The forearm of a foundry robot turns about its own length on this part, with six loose motor leads running through its middle, and it carries up to 11 kNm of bending at its front bearing and 2,670 Nm of torsion. Measured from its rear end, where a gear wheel with a 130 mm pilot is held by twelve M10 screws on a 107 mm circle, it runs in taper roller bearings of 130 mm bore at 10 to 42 mm and 140 mm bore at 362 to 394 mm, with a 160 mm shaft seal at 400 to 415 mm; at 840 mm it meets the next arm section with a 172 mm spigot, twenty M10 screws on a 207 mm circle and an 8 mm dowel. A lid of 66 × 290 mm sits on its left side around 595 mm and a small plate on its right at 690 mm, and a gauge that finds the zero of the forearm's turn enters a 6 mm reamed hole on the left at 432 mm; 400 are needed a year.

Bearings, seal, flange and cable way all belong to one long hollow body, so it is cast in ductile iron round a single core and then turned.

Between the bearings it is 136 mm outside and 104 mm inside, where 11 kNm gives at most 11 × 10⁶ / 162,500 = 68 MPa. In front it widens to 184 mm with a 158 mm bore. That 13 mm wall is stiffer for its weight and gives the leads room. At the rear the bore narrows to 72 mm, which leaves metal for the wheel's screws.

The front journal is ground to 140.02 mm, a press fit against a shoulder. The rear one is 129.98 mm, so its ring can slide while the bearings are preloaded. Cones lead onto the journals and the seal land, which protects the seal lip during assembly.

The front flange is 228 mm across and 24 mm thick, with through holes for screws from behind. Cast pads carry the lid, over a 30 × 230 mm window, and the plate.

The part in CadQuery (millimetres):

```python
"""Tube, along z: its rear end lies at z = -160, and its left side looks to +x."""

import cadquery as cq

STOCK = 3  # on cast faces that are machined
DRAFT = 1.5  # degrees, on cast faces that the pattern forms
LEAD = 0.8  # lead-in chamfer of seats
EDGE_BREAK = 0.5  # on cut edges that a hand meets
GASKET_GAP = 0.8

PITCH = {3: 0.5, 4: 0.7, 5: 0.8, 6: 1, 8: 1.25, 10: 1.5, 12: 1.75, 16: 2, 20: 2.5, 24: 3}
TAP_DRILL = {3: 2.5, 4: 3.3, 5: 4.2, 6: 5, 8: 6.8, 10: 8.5, 12: 10.2, 16: 14, 20: 17.5, 24: 21}
CLEARANCE = {3: 3.4, 4: 4.5, 5: 5.5, 6: 6.6, 8: 9, 10: 11, 12: 13.5, 16: 17.5, 24: 26}


def oblong(width, height, radius):
    return cq.Sketch().rect(width, height).vertices().fillet(radius)


def drilled_holes(spots, profile):
    """Holes at the points of a workplane, along its normal, from their corners (radius, depth)."""
    tool = cq.Workplane("XZ").polyline(profile).close().revolve(360, (0, 0), (0, 1)).val()
    return spots.eachpoint(lambda place: tool.moved(place), True)


def reamed(spots, d, depth):
    return drilled_holes(spots, [(0, 0), (d / 2, 0), (d / 2, depth), (0, depth + 0.3 * d)])


def threads(spots, size, depth, drilled=0):
    d, drilled = TAP_DRILL[size], drilled or depth + 3 * PITCH[size]
    return drilled_holes(spots, [(0, 0), (size / 2, 0), (size / 2, depth), (d / 2, depth), (d / 2, drilled), (0, drilled + 0.3 * d)])


def gauge_seat(at, along):
    """Each axis has one on either side of its joint; the calibration gauge enters both only at the axis' zero."""
    return reamed(cq.Workplane(cq.Plane(at, (0, 1, 0), along)), 6, 10)


LIGHT_PRESS = 0.02
HOUSING_FRONT = 255
FRONT_BEARING_D, FRONT_BEARING_WIDTH = 140, 32
REAR_BEARING_D = 130
TUBE_SEAL, SEAL_CONE = (160, 190, 15), 6
FRONT_BEARING_X = HOUSING_FRONT - TUBE_SEAL[2] - SEAL_CONE - FRONT_BEARING_WIDTH
WHEEL_4_BACK_X = -250
TUBE_END_D = REAR_BEARING_D - 0.02
TUBE_BACK = WHEEL_4_BACK_X + 90
TUBE_FRONT, TUBE_D, ARM_FLANGE_D, ARM_FLANGE, ARM_SPIGOT, ARM_BORE = 680, 184, 228, 24, 172, 158
ARM_PILOT = 8  # length of the spigots
ARM_CIRCLE = 207
TUBE_LID_SHEET = 5
MARK_SHEET = 2

rear_r = TUBE_END_D / 2
front_r = (FRONT_BEARING_D + LIGHT_PRESS) / 2
land_r = TUBE_SEAL[0] / 2
land_back, land_front = HOUSING_FRONT - TUBE_SEAL[2] + 1, HOUSING_FRONT + 3
journals = [
    (rear_r - LEAD, TUBE_BACK),
    (rear_r, TUBE_BACK + LEAD),
    (rear_r, -110),
    (68, -104),
    (68, FRONT_BEARING_X - 12),
    (front_r, FRONT_BEARING_X - 4),
    (front_r, FRONT_BEARING_X + FRONT_BEARING_WIDTH),
    (land_r - 4, FRONT_BEARING_X + FRONT_BEARING_WIDTH),
    (land_r, land_back),
    (land_r, land_front),
    (TUBE_D / 2, land_front),
]

# The outline of a front flange with its spigot, from the body outward.
flange_back = TUBE_FRONT - ARM_FLANGE
flange_end = [
    (TUBE_D / 2, flange_back - 10),
    (TUBE_D / 2 + 2, flange_back - 1.5 * STOCK),
    (TUBE_D / 2 + 2, flange_back),
    (ARM_FLANGE_D / 2 - EDGE_BREAK, flange_back),
    (ARM_FLANGE_D / 2, flange_back + EDGE_BREAK),
    (ARM_FLANGE_D / 2, TUBE_FRONT - EDGE_BREAK),
    (ARM_FLANGE_D / 2 - EDGE_BREAK, TUBE_FRONT),
    (ARM_SPIGOT / 2, TUBE_FRONT),
    (ARM_SPIGOT / 2, TUBE_FRONT + ARM_PILOT - LEAD),
    (ARM_SPIGOT / 2 - LEAD, TUBE_FRONT + ARM_PILOT),
]
room = [
    (ARM_BORE / 2, TUBE_FRONT + ARM_PILOT),
    (ARM_BORE / 2, 300),
    (52, 240),
    (52, -90),
    (36, -125),
    (36, TUBE_BACK),
]
tube = cq.Workplane("XZ").polyline(journals + flange_end + room).close().revolve(360, (0, 0), (0, 1))

# Lid face with its opening, and the flat of the calibration plate
lid_x, lid_z = TUBE_D / 2 + 2, 435
mark_x, mark_z = -TUBE_D / 2 - 1, 530
lid_pad = cq.Workplane("YZ", origin=(lid_x - 13, 0, lid_z)).placeSketch(oblong(66, 290, 16)).extrude(13, taper=DRAFT)
flat_plane = cq.Plane((mark_x + 8, 0, mark_z - 102), (0, 1, 0), (-1, 0, 0))
tube_flat = cq.Workplane(flat_plane).placeSketch(oblong(62, 280, 12)).extrude(8, taper=DRAFT)
opening = cq.Workplane("YZ", origin=(lid_x - 30, 0, lid_z)).placeSketch(oblong(30, 230, 14)).extrude(40)
tube = tube.union(lid_pad).union(tube_flat).cut(opening)

# Tube wheel screws
wheel_spots = cq.Workplane("XY", origin=(0, 0, TUBE_BACK)).polarArray(53.5, 0, 360, 12)
tube = tube.cut(threads(wheel_spots, 10, 40 - 22 + 2 * PITCH[10]))

# Tube flange screws
flange_holes = (
    cq.Workplane("XY", origin=(0, 0, flange_back))
    .polarArray(ARM_CIRCLE / 2, 9, 360, 20)
    .circle(CLEARANCE[10] / 2)
    .extrude(ARM_FLANGE + 1)
)
tube = tube.cut(flange_holes)

# Tube lid screws
lid_plane = cq.Plane((lid_x, 0, lid_z), (0, 1, 0), (-1, 0, 0))
lid_spots = cq.Workplane(lid_plane).rarray(48, 258 / 4, 2, 5)
tube = tube.cut(threads(lid_spots, 5, 12 - (TUBE_LID_SHEET + GASKET_GAP) + 2 * PITCH[5]))

# Calibration plate screw
mark_spot = cq.Workplane("YZ", origin=(mark_x, 0, mark_z))
tube = tube.cut(threads(mark_spot, 6, 10 - MARK_SHEET + 2 * PITCH[6], 18))

# Arm dowel
dowel_plane = cq.Plane((ARM_CIRCLE / 2, 0, TUBE_FRONT), (1, 0, 0), (0, 0, -1))
tube = tube.cut(reamed(cq.Workplane(dowel_plane), 8, 10 + 1))

result = tube.cut(gauge_seat((TUBE_D / 2, 0, 272), (-1, 0, 0)))
```
